The arm of a large drone folds about this upright pin, and in flight the pin carries the arm's whole lifting moment.

Heights are from the middle of the joint.
- Two fixed aluminium lugs, from 35.3 to 45 mm above and below, have reamed 12 mm holes.
- Between them the arm turns on two bushes of 12 mm bore. The arm backs each over 11 mm, centred 28.5 mm above and below.
- The rotor lifts 650 N at 880 mm from the pin.
- The pin must not turn in the lugs or work its way out, and it must come out for service.
- It folds a few times a day, wet with pesticide and fertiliser.
- 4,000 a year for the hinges.

The lift makes 650 × 880 = 572 N·m, which the two bushes pass to the pin as 10 kN each way. The lugs react with 7.1 kN, 11.7 mm farther out, so the pin bends with 83 N·m. On a 12 mm round that is about 490 MPa. Soft stainless would stay bent, so I take 420, hardened to 46 HRC, at about a third of its strength.

It is turned from bar, hardened, then ground. The shank is 11.96 mm and runs freely in the bushes. The first 8 mm under the head are 12.04 mm and press into the upper lug, which stops the pin from turning.

An 18 mm head, 3 mm high, rests on the upper lug. Below the lower lug an 11.5 mm groove takes a standard circlip. With the clip off, the pin can be driven out upward. The end is chamfered so that it finds the bushes, and the steel is passivated.

CAD program (FreeCAD, mm):

```python
"""Hinge pin, hardened and ground. z = 0 is the top of the upper lug, 45 mm above the middle of the joint."""

import FreeCAD as App
import Part
from FreeCAD import Vector

LUG_OUT = 45
PIN_D = 12


def revolved(points):
    """Revolves an outline of (radius, height) about the z axis."""
    corners = [Vector(r, 0, z) for r, z in points]
    face = Part.Face(Part.makePolygon([*corners, corners[0]]))
    return face.revolve(Vector(0, 0, 0), Vector(0, 0, 1), 360)


PIN_R, PIN_END, PIN_HEAD, CLIP_GROOVE = PIN_D / 2 - 0.02, -2 * LUG_OUT - 4, (9, 3), (5.75, -2 * LUG_OUT - 0.15, 1.3)  # groove: radius, start, width
PIN_SEAT = PIN_D / 2 + 0.02  # pressed into the upper lug
PIN_PROFILE = [(PIN_R - 0.8, PIN_END), (PIN_R, PIN_END + 1), (PIN_R, -9), (PIN_SEAT, -8), (PIN_SEAT, 0), (PIN_HEAD[0], 0), (PIN_HEAD[0], PIN_HEAD[1] - 0.6), (PIN_HEAD[0] - 0.6, PIN_HEAD[1])]

floor, start, wide = CLIP_GROOVE
pin = revolved([(0, PIN_END), *PIN_PROFILE, (0, PIN_HEAD[1])])
pin = pin.cut(revolved([(floor, start - wide), (PIN_D, start - wide), (PIN_D, start), (floor, start)]))

result = pin
Part.show(result)
```
